Fitters reach an overtravel switch and its lock nut through an opening in the back of a welding robot's turret; this part closes that opening. From the opening's centre it measures 120 by 48 mm, but its middle 60 mm is 60 mm high. It lies in a milled upright face of about 175 by 80 mm, with four M5 tapped holes on a rectangle 142 mm wide and 58 mm high. Liquid gasket goes between. Spatter and grinding dust must stay out, and nothing but a hand loads the part. We need 1,000 a year.

This is a flat lid, so it is laser-cut from 2 mm DC01 sheet, deburred and painted. A pressed rim would need a tool and gain nothing, as the milled face already gives the gasket a flat seat.

The outline is 160 × 76 mm. That leaves a sealing land of 20 mm at the ends and 14 mm above and below, narrowing to 8 mm where the opening is highest. It also stays inside the milled face all round.

Four 5.5 mm holes match the M5 pattern, with their centres 9 mm from the edges. The 6 mm corners leave no sharp point for a sleeve or a cable to catch on. The plate is symmetrical, so it can't be fitted the wrong way up.

CAD program (FreeCAD, mm):

```python
"""Rear cover."""

import FreeCAD as App
import Part
from FreeCAD import Vector

CLEAR = {3: 3.4, 4: 4.5, 5: 5.5, 6: 6.6, 8: 9, 10: 11, 12: 13.5, 16: 18}  # ISO 273, medium; only M16 is wider than its 17.5
COVER_T = 2
REAR_COVER = (160, 76)


def grid(across, along):
    return tuple((i * across / 2, j * along / 2) for i, j in ((1, 1), (-1, 1), (-1, -1), (1, -1)))


def plate(width, height, thickness, radius, *patterns):
    """A flat blank on z = 0 with the clearance holes for patterns of screws."""
    blank = Part.makeBox(width, height, thickness, Vector(-width / 2, -height / 2, 0))
    upright = [e for e in blank.Edges if e.BoundBox.ZLength > thickness / 2]
    blank = blank.makeFillet(radius, upright)
    for spots, size in patterns:
        for x, y in spots:
            blank = blank.cut(Part.makeCylinder(CLEAR[size] / 2, thickness + 2, Vector(x, y, -1)))
    return blank


rear_screws = (grid(142, 58), 5)

result = plate(*REAR_COVER, COVER_T, 6, rear_screws)
Part.show(result)
```
